- One of a pair of links that tilt a glazing robot's head. They pass the pull of a rocker on to a crank.
- Pivots 272 mm apart.
- At the rocker's end both links are welded to a common boss of 42 mm diameter, which holds the bushes.
- At the crank's end a 25 mm pin sits fast in both links, and the crank's boss turns on it.
- Sideways, measured from the middle: the crank's boss ends at 47 mm and the rocker's inner face is at 64 mm. The link must run between them without rubbing.
- The boom's two nose plates stand in the same planes as the links, and are rounded to a 32 mm radius about the head's tilt pin. With the head tilted fully down, the links' centre line passes 62.3 mm from that pin, and the links must clear the plates.
- Force for each link, with the cylinder stalled at the worst angle: 53 kN pulling or 39 kN pushing.
- Outdoors, 240 a year.

There are 17 mm between crank boss and rocker. A 15 mm plate fills that with 1 mm free on each side, so the link is a straight bar of 15 mm S355, laser-cut. The common boss ends flush with the link's outer face, so the weld goes on the inner face: a bead outside would rub on the rocker.

The weakest section is beside the boss hole. The end there has a 31 mm radius, which leaves 62 - 42.4 = 19.6 mm of steel across. Pulling with 53 kN gives 53,000 / (19.6 × 15) = 180 MPa, about half the yield stress. At the pin a 25 mm radius is enough: 25 mm of steel remains, at 141 MPa. The outline tapers between the two, and has to: it passes the nose plate with 2.8 mm to spare, where a bar 62 mm wide all along would overlap it by 0.7 mm.

Pushing is no danger, because a bar this short and thick would buckle only at several hundred kN.

The boss hole has 0.4 mm of play for assembly. The pin hole is reamed after welding, in line through both links, so the pin doesn't bind. The program draws it at its finished 25 mm; the laser cuts it at 24 mm, to leave steel for the reamer.

CAD program (FreeCAD, mm):

```python
"""Link."""

import math
import FreeCAD as App
import Part
from FreeCAD import Vector

SLIP = 0.4
SMALL_PIN_D = 25
SMALL_BOSS_D = 42
NOSE_T = 15
LINK_L = 272


def belt(r, s, length):
    """The outline drawn tight round two circles: radius r at the origin, radius s at x = length."""
    turn = math.acos((r - s) / length)
    out = Vector(math.cos(turn), math.sin(turn), 0)
    down = Vector(out.x, -out.y, 0)
    far = Vector(length, 0, 0)
    a, b = down * r, far + down * s
    c, d = far + out * s, out * r
    edges = [
        Part.LineSegment(a, b).toShape(),
        Part.Arc(b, Vector(length + s, 0, 0), c).toShape(),
        Part.LineSegment(c, d).toShape(),
        Part.Arc(d, Vector(-r, 0, 0), a).toShape(),
    ]
    return Part.Face(Part.Wire(edges))


shape = belt(31, 25, LINK_L)
t = NOSE_T
holes = [(0, 0, SMALL_BOSS_D + SLIP), (LINK_L, 0, SMALL_PIN_D)]

piece = shape.extrude(Vector(0, 0, t))
for x, y, d in holes:
    piece = piece.cut(Part.makeCylinder(d / 2, t + 2, Vector(x, y, -1)))

result = piece
Part.show(result)
```
